- Job: lead a cable harness about 10 mm thick through the hollow drive of a robot's forearm, and keep the drive's grease away from it.
- It is carried by, and turns with, the forearm's shaft. Datum is the front face of that shaft's web; distances run back toward the elbow.
- Web: 0 to 8 mm, with a 27 mm bore. The piece is put in from the front, where there is free space.
- The reducer's bore is 29 mm, from 8 to 71 mm. A gear's bore is 28 mm, from 71 to 75.5 mm. Both spin round the piece at up to 2,100 rpm for part of that length and must not touch it.
- A fixed lip seal for a 26 mm shaft sits from 82 to 86 mm. Its lip points to the front, toward the grease.
- The forearm turns ±180° at up to 70 rpm.
- Quantity: 1,500 a year.

The tube must be thin enough to leave room for wires, yet stiff enough to run clear inside a spinning gear. Steel C45 does both, and can be hardened where the seal rubs.

The seal sets the outside at 26 mm. That leaves 1 mm to the gear's bore and 1.5 mm to the reducer's. With a 2 mm wall the bore is 22 mm, ample for a 10 mm harness that twists.

At the front a seat of 27.07 mm is pressed into the 27 mm web over its full 8 mm, which holds the tube and closes the joint. A 31 mm head, 3 mm thick, stops against the web, so the press ends at the right depth.

The tube runs 94 mm back from the web's face, 8 mm beyond the seal. Its front end has 0.6 mm chamfers. At the rear those would be too short and steep: the tube enters against the lip, and would start at 24.8 mm where a 26 mm shaft should start at about 23.5 mm, so it could cut or fold the lip and let grease out. The rear end therefore has a smooth taper of 20° to the axis, from 26 down to 23.5 mm over 3.4 mm. It is rounded where it meets the full diameter, which still runs 4 mm beyond the seal. The taper leaves a wall of 0.75 mm at the tip, which a 0.6 mm chamfer in the bore would make sharp. Both edges of the tip are rounded to 0.3 mm instead, which also spares the harness. Seal track and press seat are ground after turning, and the taper is then polished free of burrs.

CAD program (CadQuery, mm):

```python
"""J4 cable tube. z runs toward the front; the front face of the shaft's web, the brief's datum, lies at z = 54."""

import cadquery as cq

PRESS = 0.07
# a turned piece: start, then (diameter, up to z) from start for the outside and the inside
J4_TUBE = (-40, [(26, 46), (27 + PRESS, 54), (31, 57)], [(22, 57)])
TAPER_TIP, TAPER_LENGTH, TAPER_ROUND, TIP_ROUND = 23.5, 3.4, 2, 0.3  # the rear end enters the seal against its lip

edge = 0.6
start, outside, inside = J4_TUBE
(shaft, shaft_end), (seat, seat_end), (flange, front) = outside
bore = inside[0][0]
seat_edge = min(edge, (seat - shaft) / 2)

# Corners (radius, z), with the outer edges chamfered
corners = [
    (TAPER_TIP / 2, start),
    (shaft / 2, start + TAPER_LENGTH),
    (shaft / 2, shaft_end),
    (seat / 2, shaft_end + seat_edge),
    (seat / 2, seat_end),
    (flange / 2 - edge, seat_end),
    (flange / 2, seat_end + edge),
    (flange / 2, front - edge),
    (flange / 2 - edge, front),
    (bore / 2 + edge, front),
    (bore / 2, front - edge),
    (bore / 2, start),
]

# At the rear, a taper and a rounded tip take the place of the chamfers
result = (
    cq.Workplane("XZ")
    .polyline(corners)
    .close()
    .revolve(360, (0, 0, 0), (0, 1, 0))
    .edges(cq.selectors.NearestToPointSelector((0, 0, start + TAPER_LENGTH)))
    .fillet(TAPER_ROUND)
    .faces("<Z")
    .edges()
    .fillet(TIP_ROUND)
)
```
